- Clamps both ends of a toothed belt and ties them to a robot carriage.
- Datum: the belt's back, on its centreline. The belt is 25 mm wide with 5 mm pitch.
- On the tooth side lies a grooved plate of 80 x 40 mm with four M4 threads at 40 x 31 mm.
- On the back side, the carriage's flat side plate lies 14 mm from the belt.
- The clamp is closed in the open, then slid behind that plate. Two M5 screws, 14 mm apart and 6 mm from the side plate, draw it endwise against a 20 mm long lug.
- Across the belt, a second belt runs 21.5 mm from the centreline on one side and a guide block lies 21 mm away on the other.
- Load: 600 N belt tension; 770 N peak between belt and carriage.
- Quantity: 600 a year.

The block has two jobs: to press the belt into the grooved plate, and to take the pull from the lug. It fills the 14 mm between belt and side plate, so it lies flat against the carriage. At 80 x 40 it matches the grooved plate and gives each belt end 40 mm, or eight teeth. The 40 mm width leaves 1.5 to the other belt and 1 to the guide block.

Nothing may stand out on the carriage side, since the block slides along it. The four M4 heads therefore sit in counterbores 4.5 deep.

Two M5 threads enter one end, 8 mm from the belt's back and 17 deep. They take 385 N each at the peak. They lie between the M4 holes and do not meet them.

The load is light and the shape prismatic, so I mill it from 6061-T6, tumble it and anodise it with the threads masked.

The model, in CadQuery:

```python
"""Crosswise belt block."""

import cadquery as cq

# Crosswise jaw
LENGTH, WIDTH, CAP = 80, 40, 14
ALONG, ACROSS = 40, 31

# M4 screws
CLEAR, SINK = 4.5, 7.5

# M5 threads
M5, M5_PITCH, M5_CORE = 5, 0.8, 4.2
TAP_DEPTH = 17

BELT_LUG = (20, 40, 12)
BELT_LUG_TIES = (-7, 7)

block = (
    cq.Workplane("XY")
    .rect(LENGTH, WIDTH)
    .extrude(CAP)
    .edges("|Z")
    .fillet(2)
)

block = (
    block.faces(">Z")
    .workplane(origin=(0, 0, CAP))
    .rarray(ALONG, ACROSS, 2, 2)
    .cboreHole(CLEAR, SINK, 4.5)
)

# Blind tapped holes, drilled three pitches deeper than the thread.
block = (
    block.faces(">X")
    .workplane(origin=(LENGTH / 2, 0, CAP - BELT_LUG[2] / 2))
    .pushPoints([(y, 0) for y in BELT_LUG_TIES])
    .cboreHole(M5_CORE, M5, TAP_DEPTH, depth=TAP_DEPTH + 3 * M5_PITCH)
)

result = block
```
